Welding wire comes off a spool that hangs on the side of a robot. The spool needs a fixed axle, which also carries its brake. Distances are from the face of the bracket that it stands on.

- Bracket: 6 mm plate with an 11 mm hole; an M10 x 25 screw from behind.
- Spool hub: plastic, 20.2 mm bore, turning, from 3 to 64 mm.
- Brake collar: from 90 to 119.5 mm, with a 20.2 mm bore up to 104 mm and a 27 mm bore for the spring beyond. It slides but must not turn; its M5 set screw stands at 98 mm.
- The brake spring bears on a washer at 124 mm. A knob with an M8 x 20 stud holds this washer and the cover, 4.2 mm together.
- A full spool weighs up to 200 N, centred at 56 mm.
- Spools are changed by hand, in a dusty shop.
- 1,000 a year.

Hub and collar both have 20.2 mm bores, so one plain shaft of 19.9 mm serves them, turned from C45 and zinc plated.

At the bracket it has a flange 40 mm across and 3 mm thick. It spreads the load on the plate and sets the hub's place. The shaft is a cantilever: 200 N × 53 mm = 10.6 N m at the flange. With the M10 thread bored into it, that gives about 15 MPa, so size follows the bores and not strength.

The M10 thread is 22 mm deep for the 19 mm of screw that arrives. The M8 thread at the outer end is 18 mm deep for 15.8 mm of stud.

A flat, milled 8 mm from the axis, runs from 91 mm to the end. The collar's set screw slides along it, so the brake follows the spool's width and wear but can't turn and unscrew the knob.

The model, in build123d:

```python
"""Spool spindle. z = 0 is the back of the 6 mm bracket, so the face that the spindle stands on is at z = 6."""

import math
from typing import NamedTuple
from build123d import *

CENTRE = (0, 0)
STOCK = 2.5  # half of a Flat's usual height
LEAD_IN = 0.5  # chamfer on seats and spigots
EDGE_BREAK = 0.3  # on cut edges that a hand meets
PITCH = {3: 0.5, 4: 0.7, 5: 0.8, 6: 1, 8: 1.25, 10: 1.5, 12: 1.75}  # ISO 261
CLEAR = {3: 3.4, 4: 4.5, 5: 5.5, 6: 6.6, 8: 9, 10: 11}  # ISO 273
DRILL_POINT = 140


def polar(r, angle, about=CENTRE):
    return about[0] + r * math.cos(math.radians(angle)), about[1] + r * math.sin(math.radians(angle))


def filleted(corners):
    """An outline is a loop of circles (u, v, radius), anticlockwise, joined by tangents; hollows have a negative radius. This gives it from corners (u, v, fillet)."""
    loop = []
    for k, (u, v, r) in enumerate(corners):
        back, on = ((Vector(*corners[(k + step) % len(corners)][:2]) - Vector(u, v)).normalized() for step in (-1, 1))
        sine = on.cross(back).Z
        centre = Vector(u, v) + (back + on) * (r / abs(sine))
        loop.append((centre.X, centre.Y, math.copysign(r, sine)))
    return loop


def oblong(u0, u1, v0, v1, r):
    return filleted([(u0, v0, r), (u1, v0, r), (u1, v1, r), (u0, v1, r)])


class Flat(NamedTuple):
    name: str
    side: str
    level: float
    outline: list
    height: float = 2 * STOCK  # of what is cut away
    hollow: float = 0  # only a band this wide inside the outline has metal


class Seat(NamedTuple):
    name: str
    side: str
    level: float
    at: tuple
    d: float
    depth: float
    cored: float = 0  # diameter that is open before
    fit: bool = False  # finished to IT7, with a lead-in
    in_line: bool = False  # finished from the far side, together with the seat that it must line up with


class Holes(NamedTuple):
    name: str
    side: str
    level: float
    places: list
    d: float
    depth: float
    kind: str = "drill"  # drill, flat (counterbore), ream, tap, tap through


class Port(NamedTuple):
    """A hole at any angle, drilled in a jig, and reamed, or tapped if it has a pitch."""
    at: tuple
    along: tuple
    d: float
    depth: float
    pitch: float = 0
    thread: float = 0
    reamed: bool = False


class Sheet(NamedTuple):
    t: float
    outline: list
    holes: list
    bends: tuple = ()  # v of each line at which it is folded up square
    radius: float = 0
    tapped: tuple = ()
    lips: tuple = ()  # u of each line at which it is folded down square
    broken: float = 0  # chamfer on both edges of its outline


def circles(places, d):
    return [[(u, v, d / 2)] for u, v in places]


def stepped(outside, inside=(), edge=LEAD_IN, root=0):
    """A turned profile (diameter, z) from steps (diameter, from, to), with every outer corner chamfered and a root radius at high shoulders."""
    ends = lambda steps: [(d, z) for d, *span in steps for z in span]
    loop = ends(outside) + (ends(inside) or [(0, outside[0][1]), (0, outside[-1][2])])[::-1]
    profile = []
    for k, (d, z) in enumerate(loop):
        back, on = (Vector(loop[(k + step) % len(loop)][0] / 2 - d / 2, loop[(k + step) % len(loop)][1] - z) for step in (-1, 1))
        if d and on.cross(back).Z > 0 and min(back.length, on.length) > 2 * edge:
            profile += [(d + 2 * edge * arm.X / arm.length, z + edge * arm.Y / arm.length) for arm in (back, on)]
        else:
            profile.append((d, z, root) if root and k < 2 * len(outside) and abs(back.X + on.X) > 3.2 else (d, z))
    return profile


SPOOL_PAD_Y = 188
SPOOL_SCREWS = [(x, z) for x in (-30, 40) for z in (212, 266)]
SPOOL_AT, SPOOL_TILT = (-52, 455), 20
ON_SPOOL = Pos(SPOOL_AT[0], SPOOL_PAD_Y, SPOOL_AT[1]) * Rot(0, -SPOOL_TILT, 0) * Location(Plane((0, 0, 0), (-1, 0, 0), (0, 1, 0)))
SPOOL_Z = 12
SPOOL_HOLES = [tuple((ON_SPOOL.inverse() * Pos(x, SPOOL_PAD_Y, z)).position)[:2] for x, z in SPOOL_SCREWS]
GUIDE_U, GUIDE_V, SPOOL_BEND, SPOOL_EDGE, SPOOL_LIP = 118, 255, 200, -52, -64
SPOOL_BRACKET = Sheet(6, filleted([(SPOOL_EDGE, -302, 5), (84, -250, 8), (50, -120, 60), (50, 127, 40), (140, 175, 10), (140, 289, 8), (SPOOL_EDGE, 289, 8),
                                   (SPOOL_EDGE, 168, 3), (-94, 168, 10), (-94, -90, 10), (SPOOL_EDGE, -90, 3)]),
                      [*circles(SPOOL_HOLES, CLEAR[8]), [(0, 0, CLEAR[10] / 2)], [(GUIDE_U, GUIDE_V, 8.2)]], (SPOOL_BEND,), 8, lips=(SPOOL_LIP,), broken=EDGE_BREAK)
SPOOL_COVER_TOP = 134.2
SPOOL_COVER_WALL = 2.2
SPINDLE_END = SPOOL_COVER_TOP - SPOOL_COVER_WALL - 2
SPINDLE = stepped([(40, SPOOL_BRACKET.t, SPOOL_Z - 3), (19.9, SPOOL_Z - 3, SPINDLE_END)])
SPINDLE_FLAT, COLLAR_SCREW_Z = 8, 104  # a screw in the collar slides along the flat and keeps the collar from turning
SPINDLE_CUTS = [Holes("bracket screw", "-Z", SPOOL_BRACKET.t, [CENTRE], 10, 22, "tap"), Holes("knob", "+Z", SPINDLE_END, [CENTRE], 8, 18, "tap"),
                Flat("flat for the brake collar", "+X", SPINDLE_FLAT, oblong(-16, 16, COLLAR_SCREW_Z - 7, SPINDLE_END + 8, 6), 3)]


def spot(side, level, place=CENTRE):
    u, v = place[:2]
    return Vector({"X": (level, u, v), "Y": (u, level, v), "Z": (u, v, level)}[side[-1]])


def way(side):
    return spot(side, -1 if side[0] == "-" else 1)


def on(side, level, place=CENTRE, turn=0):
    """A place on a face, with z pointing out to that side."""
    return Location(Plane(spot(side, level, place), spot(side, 0, polar(1, turn)), way(side)))


def arcs(outline):
    """Start, middle and end of each arc of an outline."""
    normals = [math.degrees(math.atan2(b[1] - a[1], b[0] - a[0]) - math.acos((a[2] - b[2]) / math.dist(a[:2], b[:2]))) for a, b in zip(outline, outline[1:] + outline[:1])]
    found = []
    for k, (u, v, r) in enumerate(outline):
        sweep = (normals[k] - normals[k - 1]) % math.copysign(360, r)
        found.append([polar(r, normals[k - 1] + sweep * part, (u, v)) for part in (0, 0.5, 1)])
    return found


def sketch(side, level, outline):
    if len(outline) == 1:
        return Face(Wire.make_circle(outline[0][2], Plane(on(side, level, outline[0], 200))))
    bows = [[spot(side, level, p) for p in bow] for bow in arcs(outline)]
    return Face(Wire([edge for a, b in zip(bows, bows[1:] + bows[:1]) for edge in (Edge.make_three_point_arc(*a), Edge.make_line(a[2], b[0]))]))


def turned(profile, side="+Z", at=CENTRE):
    """A body of revolution through (diameter, level) or (diameter, level, fillet)."""
    with BuildPart() as part:
        with BuildSketch(Plane.XZ) as half:
            Polygon(*[(p[0] / 2, p[1]) for p in profile], align=None)
            for d, level, r in (p for p in profile if len(p) == 3):
                fillet(half.vertices().sort_by_distance((d / 2, level, 0))[0], r)
        revolve(axis=Axis.Z)
    return part.part.moved(on(side, 0, at, 200))


def drill_depth(holes):
    return holes.depth + (3 * PITCH[holes.d] if holes.kind == "tap" else 1.5 if holes.kind == "ream" else 0)


def drill_size(holes):
    return round(holes.d - PITCH[holes.d], 1) if "tap" in holes.kind else round(holes.d - 0.2, 1) if holes.kind == "ream" else holes.d


def removed(feature):
    """The metal that a machined feature takes away."""
    if isinstance(feature, Flat):
        return [Solid.extrude(sketch(feature.side, feature.level, feature.outline), way(feature.side) * feature.height)]
    d, depth = feature.d, feature.depth
    if isinstance(feature, Port):
        core, thread = round(d - feature.pitch, 1), feature.thread or depth
        below = [(core, depth), (core, thread)] if feature.pitch else []
        return [turned([(0, -2), (d, -2), (d, thread), *below[::-1], (0, depth + 0.3 * core)]).moved(Location(Plane(feature.at, z_dir=feature.along)))]
    if isinstance(feature, Seat):
        mouth = [(d, -LEAD_IN), (d + 2 * LEAD_IN, 0)] if feature.fit else [(d, 0)]
        return [turned([(0, 0), (0, -depth), (d, -depth), *mouth]).moved(on(feature.side, feature.level, feature.at))]
    core, deep = drill_size(feature), drill_depth(feature)
    point = 0 if feature.kind in ("flat", "tap through") else core / 2 / math.tan(math.radians(DRILL_POINT / 2))
    below = [(core, -deep), (core, -depth)] if deep > depth else []
    hole = turned([(0, 0), (0, -deep - point), *below, (d, -depth), (d, 0)])
    return [hole.moved(on(feature.side, feature.level, place)) for place in feature.places]


def machine(features):
    for kind in (Flat, Seat, Holes, Port):
        if cuts := [cut for feature in features if isinstance(feature, kind) for cut in removed(feature)]:
            add(cuts, mode=Mode.SUBTRACT, clean=kind in (Flat, Seat))


profile = SPINDLE
cuts = SPINDLE_CUTS

with BuildPart() as piece:
    add(turned(profile))
    machine(cuts)

result = piece.part
```
